A loop of motor leads, 12 mm thick, hangs free behind a robot's elbow. The upper arm swings past close by and would catch it. Design a support that ties the loop at one point and keeps it on the safe side.

It mounts on the flat side of the elbow's rear cap. Datum: on that face, level with the forearm's axis, at the cap's front rim; u is up, v is backward. Two tapped M4 holes lie at u = -24, v = 20 and 45. The face ends at v = 60. The loop is to be tied at u = -58, v = 132, on the cap's side of the face's plane. The upper arm passes 18 mm outside that plane. The elbow's round barrel, 160 mm across, stands through that plane, with its axis at u = -130, v = 47.

Someone may tug the loop sideways with 50 N. Expect splashes. 300 a year.

The tie point lies 87 mm behind the rear screw and the arm passes 18 mm away, so the part must be flat and stiff sideways. I cut it by laser from 4 mm S355 plate, with no bends, and paint it.

Where it is weakest, across the rear screw hole, it keeps 17.7 mm of width. A 50 N tug gives 50 × 87 / (17.7 × 4² / 6) = 92 N/mm² there, far below yield. The tie point moves about 0.5 mm; in 2 mm sheet it would be eight times that.

The plate lies on the cap's face, so 14 mm stay free to the arm, and 10 mm at the screw heads. It runs straight back from the screws and then slants down to the tie, 6 mm clear of the barrel.

Two slots of 8.8 by 4 mm stand 13 mm apart, on either side of the loop, for a 4.8 mm cable tie. The corners are rounded.

The part in OpenSCAD (millimetres):

```openscad
// Lead guard.
// Keeps the loops at the elbow off the upper arm. Drawn on the cap's side: u up the elbow, v backward.

$fn = 96;

CLEARANCE = 4.5;  // M4
THICK_SHEET = 4;
GUARD_SCREWS = [[-24, 20], [-24, 45]];
TIE = [4.8, 1];
GUARD_TIE = [-58, 132];
LOOP_D = 12;
eps = 0.01;

// (u, v, corner radius), counterclockwise
SHAPE = [
    [-17, 12, 4],
    [-17, 116, 10],
    [-50, 146, 10],
    [-74, 146, 5],
    [-74, 116, 5],
    [-44, 76, 10],
    [-34, 12, 4]
];

function unit(v) = v / norm(v);

// The arc of radius r that rounds the corner p between its neighbours a and b.
function corner(a, p, b, r) =
    let (
        u = unit(a - p),
        w = unit(b - p),
        half = acos(u * w) / 2,
        centre = p + unit(u + w) * r / sin(half),
        start = p + u * r / tan(half) - centre,
        from = atan2(start[1], start[0]),
        turn = sign(u[1] * w[0] - u[0] * w[1]) * (180 - 2 * half),
        n = ceil($fn * abs(turn) / 360)
    )
    [for (i = [0:n]) centre + r * [cos(from + turn * i / n), sin(from + turn * i / n)]];

// A closed outline through (u, v, corner radius).
module outline(points) {
    n = len(points);
    xy = [for (p = points) [p[0], p[1]]];
    polygon([
        for (i = [0:n - 1])
            each corner(xy[(i + n - 1) % n], xy[i], xy[(i + 1) % n], points[i][2])
    ]);
}

module slot(length, width) {
    hull()
        for (s = [1, -1])
            translate([s * (length - width) / 2, 0])
                circle(d = width);
}

module lead_guard() {
    difference() {
        linear_extrude(THICK_SHEET)
            outline(SHAPE);

        for (p = GUARD_SCREWS)
            translate([p[0], p[1], -eps])
                cylinder(d = CLEARANCE, h = THICK_SHEET + 2 * eps);

        for (s = [1, -1])
            translate([GUARD_TIE[0], GUARD_TIE[1] + s * (LOOP_D + TIE[1]) / 2, -eps])
                linear_extrude(THICK_SHEET + 2 * eps)
                    slot(TIE[0] + 4, THICK_SHEET);
    }
}

lead_guard();
```
